We need the part that gives a cabinet heater's warmth to the air, 30,000 a year. Air rises along y; no fan.

Datum: centre of the heating element, a flat dry pack 93 mm wide (x), 105 mm long (y) and 3 mm thick, lying on a flat base plate. Your part must press the pack onto the plate and cover its long edges.

Four M3 screws come up through plate and pack at x ±32.4, y ±46. They thread into self-clinching steel nuts set in your part from above: 4.2 mm hole, 0.9 mm shank, 6.3 mm head.

Worst case is 121 W in 40 °C air, metal below 260 °C. Reckon 10 W/m²K; plate and terminals already offer 0.020 m².

One side carries a rating label, 47 × 16.5 mm. Room: 115 mm wide, 110 mm long, 23 mm above the plate.

121 W over 220 K at 10 W/m²K takes 0.055 m², so this part owes at least 0.035 m². An extruded comb in aluminium 6063-T6, sawn to 105 mm, gives it with no machining but four holes. Eight fins and two walls on a floor have an exposed outline of about 381 mm, which makes 0.040 m².

The fins taper from 2 to 1.2 mm, since less heat flows near the tip. At 10.8 mm pitch the channels are 8.8 mm wide at the root, so a 6.3 mm nut fits between two fins.

The walls run 2.7 mm below the floor and stand 94.8 mm apart. They guide the 93 mm pack and cover its edges. Because the pack is 3 mm thick, they stop 0.3 mm short of the plate, and the screws clamp the pack. The 2 mm floor holds the nuts' shanks.

The walls are plain outside. Below the 1 mm top rounding, 17.5 mm of flat takes the label.

The part in CadQuery (millimetres):

```python
"""Finned body. x and y start from the element's centre; z = 0 is at the walls' lower edges, 1.2 below that centre."""

import cadquery as cq

PLATE_W = 100
BODY_L, BODY_H = 105, 18.5
WALL, WALL_R = 2.6, 1
POCKET, FLOOR = 2.7, 2  # the pocket is 0.3 shallower than the element, so that the body screws clamp the element and not the walls
FINS, FIN_PITCH, FIN_ROOT, FIN_TIP = 8, 10.8, 2, 1.2
RIBS, RIB_H = 17, 0.1
SCREW_X, SCREW_Y = 3 * FIN_PITCH, BODY_L / 2 - 6.5
SCREWS = [(sx * SCREW_X, sy * SCREW_Y) for sy in (-1, 1) for sx in (-1, 1)]
CLINCH_HOLE = 4.2


def finned_body():
    """The extruded comb: two walls, a raised floor, and tapered fins with fine ribs."""
    rise, steps = BODY_H - POCKET - FLOOR - FIN_TIP / 2, 2 * RIBS
    flank = [((FIN_ROOT + (FIN_TIP - FIN_ROOT) * k / steps) / 2 + RIB_H * (k % 2), rise * k / steps) for k in range(steps + 1)]
    fin = (
        cq.Workplane("XZ", origin=(0, 0, POCKET + FLOOR))
        .polyline([(-x, z) for x, z in reversed(flank)] + flank)
        .threePointArc((0, rise + FIN_TIP / 2), (-FIN_TIP / 2, rise))
        .close()
        .extrude(BODY_L / 2, both=True)
    )
    walls = (
        cq.Workplane("XY")
        .rarray(PLATE_W - WALL, 1, 2, 1)
        .box(WALL, BODY_L, BODY_H, centered=(True, True, False))
        .faces(">Z")
        .edges("<X or >X")
        .fillet(WALL_R)
    )
    floor = cq.Workplane("XY", origin=(0, 0, POCKET)).box(PLATE_W, BODY_L, FLOOR, centered=(True, True, False))
    comb = walls.union(floor)
    for i in range(FINS):
        comb = comb.union(fin.translate(((i - (FINS - 1) / 2) * FIN_PITCH, 0, 0)))
    return comb


holes = cq.Workplane("XY").pushPoints(SCREWS).circle(CLINCH_HOLE / 2).extrude(BODY_H)

result = finned_body().cut(holes)
```
